Each track of a 650 kg crawler runs on two rocking bogies. This post hangs a bogie from the side beam and also carries two of the four rollers that hold up the track's return run.

Heights are from the bogie's pivot axis:

- The side beam, 50 mm wide and 100 mm high, meets the post from front and rear, its centreline 90 mm up.
- A flange bearing, 86 mm square, sits on each side of the post. The two share four M10 bolts on a 64 mm square, which pass through in 16 mm crush sleeves.
- A 28 mm spacer tube on the pivot passes between the bearings.
- The return rollers' shared axle runs in a 20 mm sleeve, centred 210 mm up, lying on a 3 mm cap.
- Road wheels swing to within 60 mm of the pivot, fore and aft.
- Load: 3.2 kN down, and 2.2 kN sideways at the ground, 208 mm below.
- Mud and water; 400 a year.

Everything this post carries lines up with the beam, so it is made from tube of the beam's own size: S235, 100 x 50 x 2.5 mm, stood on end. The 100 mm side gives the 86 mm bearings a flat seat and keeps clear of the swinging wheels. The 50 mm side is flush with the beam for welding.

The post is 243 mm long. It ends 46 mm below the pivot, just past the bearings' lower edge, and 197 mm above it, where cap and sleeve bring the rollers' axle to 210.

All holes go through both walls: 32 mm for the spacer tube, with 2 mm of clearance all round, and four of 16.2 mm for the crush sleeves.

The side load bends the post hardest at the upper bolt holes. Without counting the sleeves, that is 2.2 kN x 240 mm / 8,770 mm³ = 60 MPa.

Sawing and drilling are all it needs.

The model, in FreeCAD:

```python
"""Bogie post. z = 0 is its lower end, 46 mm below the pivot, and x lies along the pivot. POST_Z and PIVOT_Z are heights above the ground."""

import FreeCAD as App
import Part
from FreeCAD import Vector

SIDES = (-1, 1)
BEAM_TUBE = (50, 100, 2.5)
SLEEVE = {8: (12, 1.5), 10: (16, 2.5), 12: (16, 1.5)}  # diameter and wall of the sleeves that keep a bolt from crushing a tube
SLEEVE_PLAY = 0.2
POST_Z = (162, 405)
PIVOT_Z = 208
UCF204 = (86, 64, 12, 12, 60, 25.5, 2.3, 33.3, 20, 28.2)  # side, bolts, hole, flange, hub, its height, inner ring from, to, bore, outside
POST_BORE = 32


def grid_of(a, b):
    return [(i * a / 2, j * b / 2) for i in SIDES for j in SIDES]


def rounded_box(w, h, length, radius):
    box = Part.makeBox(w, h, length, Vector(-w / 2, -h / 2, 0))
    upright = [e for e in box.Edges if e.BoundBox.ZLength > length / 2]
    return box.makeFillet(radius, upright)


def box_tube(w, h, wall, length):
    outside = rounded_box(w, h, length, 2 * wall)
    inside = rounded_box(w - 2 * wall, h - 2 * wall, length, wall)
    return outside.cut(inside)


def cross_holes(shape, d, places, along):
    """Holes right through, along x or y."""
    axis = Vector(1, 0, 0) if along == "x" else Vector(0, 1, 0)
    reach = max(shape.BoundBox.XLength, shape.BoundBox.YLength)
    for p in places:
        shape = shape.cut(Part.makeCylinder(d / 2, 2 * reach, Vector(*p) - axis * reach, axis))
    return shape


POST_HOLES = [(POST_BORE, 0, PIVOT_Z), *[(SLEEVE[10][0] + SLEEVE_PLAY, y, PIVOT_Z + z) for y, z in grid_of(UCF204[1], UCF204[1])]]

post = box_tube(*BEAM_TUBE, POST_Z[1] - POST_Z[0])
for d, y, z in POST_HOLES:
    post = cross_holes(post, d, [(0, y, z - POST_Z[0])], "x")

result = post
Part.show(result)
```
